On a catheter robot's moving carriage, this single-use hood keeps fluid out of the drive and leads a slit support tube round the catheter's cassette. The tube is 4 mm outside, under 35 N, and may bend to R32. The datum is the carriage's middle at deck height. The tube enters and leaves on the centreline at z = 27; the cassette fills x = ±12. At both ends a steel clip, 16 long, opens the tube for a 2.7 mm catheter. The hood goes over a pointed shroud, 22.4 wide, from y = -71 to 46, which passes down through the deck's rubber lips. Magnets of 8 mm stand at y = -59 and 34, with tops at z = 6. A drive plate, 19 by 69 with its top at z = 9, stays uncovered. Neighbouring hoods follow at 134 mm. 75 a year go out with new robots, three on each of 25, and every later procedure takes three more.

The tube must leave the centreline, pass the cassette and return within one pitch. A lane at x = -16, with a guide wall 6.8 wide, clears the cassette by 0.6. Four bends of R32 and 41° make the detour, and guide and floor are 133 long. The boot's tail reaches 6.3 further, which makes 139.3 in all, and passes 1.7 below the next hood's floor. At each bend the tube pulls sideways with 2 × 35 × sin 20.7° = 25 N, which bends the foot of the wall with only about 3 MPa.

The channel is 4.4 across with a 3.2 mouth, so the tube snaps in from above. A curved undercut like that suits clear printed resin, with no mould for the 75 a year that go out with new robots. Later procedures take far more: at one a week, 25 robots use 25 × 52 × 3 = 3900 a year, and for those a mould must be priced before printing is kept. At both ends the channel widens round the clip, which rests on a ledge.

Below, a 1 mm boot follows the shroud with 0.3 of play down to z = -14, past the lips. A curb round the drive plate turns fluid away. Two sockets go over the magnets and hold magnets of their own.

The part in FreeCAD (millimetres):

```python
"""Catheter tube guide."""

import math

import FreeCAD as App
import Part
from FreeCAD import Vector

C = 0.5

NECK_HALF, NECK_Y, NECK_Z, NECK_R = 9, (-51, 26), (-16, 3), 4
FREE = 0.7
SHROUD_WALL = 1.5
SHROUD_Z = (-16, 0.5)
SHROUD_Y = (-71, 46)
PROW = 17
SHROUD_HALF = NECK_HALF + FREE + SHROUD_WALL
PEGS, PEG_TOP = ((0, -59), (0, 34)), 6
DOCK_X = (-8.5, 10.5)
DOCK_Y = (-49.5, 19.5)
DOCK_TOP = 9
DOCK_PLAN = ((DOCK_X[0], DOCK_Y[0], 8.4), (DOCK_X[1], DOCK_Y[0], 8.4), (DOCK_X[1], DOCK_Y[1], 3), (1.7, DOCK_Y[1], 2), (DOCK_X[0], 0, 8))
HOOD_WALL = 1
HOOD_AIR = 0.6
BOOT_FIT = 0.3
BOOT_Z = (-14, 2)
GUIDE_FLOOR = (NECK_Z[1] + FREE, 4.9)
DEVICE_Z = 27
TUBE_R = 32
TUBE_LANE = -16
CHANNEL = (4.4, 3.2)
GUIDE_HALF = 3.4
GUIDE_TOP = DEVICE_Z + 2.6
TUBE_BEND = math.acos(1 + TUBE_LANE / 2 / TUBE_R)
TUBE_RUN = 2 * TUBE_R * math.sin(TUBE_BEND)
NOSE, TAIL, GAP = -92, 41, 3.2  # nose, tail, the device's slot
SPLAYER_T = 0.3
SPLAYER_WAY = 3
SPLAYER_LONG = 16
SPLAYER_REACH = 6.5
SPLAYER_ROOM = 2.6
MAGNET = (8, 3)
PEG_MAGNET = (8, 8)
MAGNET_SEAT = MAGNET[0] + 0.1


def prism(corners, zs, by=0):
    """A convex outline through corners (x, y, radius), set out by by, from zs[0] up to zs[1]."""
    corners = list(corners)
    bends = []
    for before, corner, after in zip(corners[-1:] + corners[:-1], corners, corners[1:] + corners[:1]):
        tip = Vector(corner[0], corner[1], zs[0])
        back = (Vector(before[0], before[1], zs[0]) - tip).normalize()
        ahead = (Vector(after[0], after[1], zs[0]) - tip).normalize()
        half = back.getAngle(ahead) / 2
        inward = (back + ahead).normalize()
        tip = tip - inward * (by / math.sin(half))
        radius = corner[2] + by if corner[2] else 0
        reach = radius / math.tan(half)
        middle = tip + inward * (radius / math.sin(half) - radius)
        bends.append((tip + back * reach, middle, tip + ahead * reach, radius))
    edges = []
    for last, (start, middle, end, radius) in zip(bends[-1:] + bends[:-1], bends):
        edges.append(Part.LineSegment(last[2], start).toShape())
        if radius:
            edges.append(Part.Arc(start, middle, end).toShape())
    return Part.Face(Part.Wire(edges)).extrude(Vector(0, 0, zs[1] - zs[0]))


def block(xs, ys, zs, radius=0):
    return prism([(xs[0], ys[0], radius), (xs[1], ys[0], radius), (xs[1], ys[1], radius), (xs[0], ys[1], radius)], zs)


def channel(d, width):
    """The guide tube snaps into it from above."""
    u, top = width / 2, DEVICE_Z + 2 * CHANNEL[0]
    neck = DEVICE_Z + math.sqrt((d / 2) ** 2 - u ** 2)
    right, left = Vector(u, NOSE, neck), Vector(-u, NOSE, neck)
    arc = Part.Arc(right, Vector(0, NOSE, DEVICE_Z - d / 2), left).toShape()
    sides = Part.makePolygon([left, Vector(-u, NOSE, top), Vector(u, NOSE, top), right])
    return Part.Wire([arc] + sides.Edges)


def shroud(zs, by=0):
    """With by, the boot round it."""
    half = [(0.8, SHROUD_Y[0], 0), (SHROUD_HALF, SHROUD_Y[0] + PROW, 10), (SHROUD_HALF, SHROUD_Y[1] - PROW, 10), (0.8, SHROUD_Y[1], 0)]
    return prism(half + [(-x, y, radius) for x, y, radius in reversed(half)], zs, by)


def round_the_neck(by, zs):
    return block((-NECK_HALF - by, NECK_HALF + by), (NECK_Y[0] - by, NECK_Y[1] + by), zs, NECK_R + by)


def tube_way():
    """The guide tube's path, with its bends out to the lane and back."""
    sag, rise = TUBE_R * (1 - math.cos(TUBE_BEND / 2)), TUBE_R * math.sin(TUBE_BEND / 2)
    out, back = NOSE + TUBE_RUN, TAIL - TUBE_RUN
    first = Vector(TUBE_LANE / 2, NOSE + TUBE_RUN / 2, 0)
    second = Vector(TUBE_LANE / 2, TAIL - TUBE_RUN / 2, 0)
    curves = [
        Part.Arc(Vector(0, NOSE, 0), Vector(-sag, NOSE + rise, 0), first),
        Part.Arc(first, Vector(TUBE_LANE + sag, out - rise, 0), Vector(TUBE_LANE, out, 0)),
        Part.LineSegment(Vector(TUBE_LANE, out, 0), Vector(TUBE_LANE, back, 0)),
        Part.Arc(Vector(TUBE_LANE, back, 0), Vector(TUBE_LANE + sag, back + rise, 0), second),
        Part.Arc(second, Vector(-sag, TAIL - rise, 0), Vector(0, TAIL, 0)),
    ]
    return Part.Wire([c.toShape() for c in curves])


def make_catheter_tube_guide():
    """Its floor roofs the gap in the lips ahead of its boot."""
    floor, floor_top = GUIDE_FLOOR
    path = tube_way()
    spans = [(NOSE, NOSE + SPLAYER_LONG), (TAIL - SPLAYER_LONG, TAIL)]
    curb = FREE + SHROUD_WALL + BOOT_FIT
    ledge = DEVICE_Z - SPLAYER_WAY / 2 - SPLAYER_T

    wall = Part.makePolygon([
        Vector(-GUIDE_HALF, NOSE, floor),
        Vector(GUIDE_HALF, NOSE, floor),
        Vector(GUIDE_HALF, NOSE, GUIDE_TOP),
        Vector(-GUIDE_HALF, NOSE, GUIDE_TOP),
        Vector(-GUIDE_HALF, NOSE, floor),
    ])
    guide = block((TUBE_LANE - GUIDE_HALF - C, GUIDE_HALF - TUBE_LANE + C), (NOSE, TAIL), GUIDE_FLOOR, radius=3)
    added = [
        path.makePipeShell([wall], True, False),
        shroud(BOOT_Z, BOOT_FIT + HOOD_WALL),
        round_the_neck(curb + HOOD_WALL, (BOOT_Z[1], floor)),
        prism(DOCK_PLAN, (floor_top, DOCK_TOP - HOOD_AIR), HOOD_AIR + HOOD_WALL),
    ]
    removed = []
    for ys in spans:  # a ledge for the splayer's lower leg, and room for the opened tube
        added.append(block((-SPLAYER_ROOM, SPLAYER_REACH + C), ys, (floor, ledge)))
        removed.append(block((-SPLAYER_ROOM, SPLAYER_ROOM), ys, (DEVICE_Z - SPLAYER_ROOM, GUIDE_TOP)))
        removed.append(block((SPLAYER_ROOM, SPLAYER_REACH), ys, (ledge, GUIDE_TOP)))
    for x, y in PEGS:  # each goes over a peg magnet, and has a seat for its own magnet above it
        added.append(Part.makeCylinder((MAGNET_SEAT + 3) / 2, PEG_TOP + MAGNET[1] + 1.2 - SHROUD_Z[1], Vector(x, y, SHROUD_Z[1])))
        removed.append(Part.makeCylinder((PEG_MAGNET[0] + 0.4) / 2, PEG_TOP, Vector(x, y, 0)))
        removed.append(Part.makeCylinder(MAGNET_SEAT / 2, PEG_TOP + MAGNET[1], Vector(x, y, 0)))
    removed += [
        shroud((BOOT_Z[0], SHROUD_Z[1]), BOOT_FIT),
        round_the_neck(curb, (SHROUD_Z[1], floor)),
        prism(DOCK_PLAN, (floor, DOCK_TOP), HOOD_AIR),
        path.makePipeShell([channel(*CHANNEL)], True, False),
        Part.Face(channel(GAP, GAP)).extrude(Vector(0, TAIL - NOSE, 0)),
    ]

    for shape in added:
        guide = guide.fuse(shape).removeSplitter()
    for shape in removed:
        guide = guide.cut(shape).removeSplitter()
    return guide


result = make_catheter_tube_guide()
Part.show(result)
```
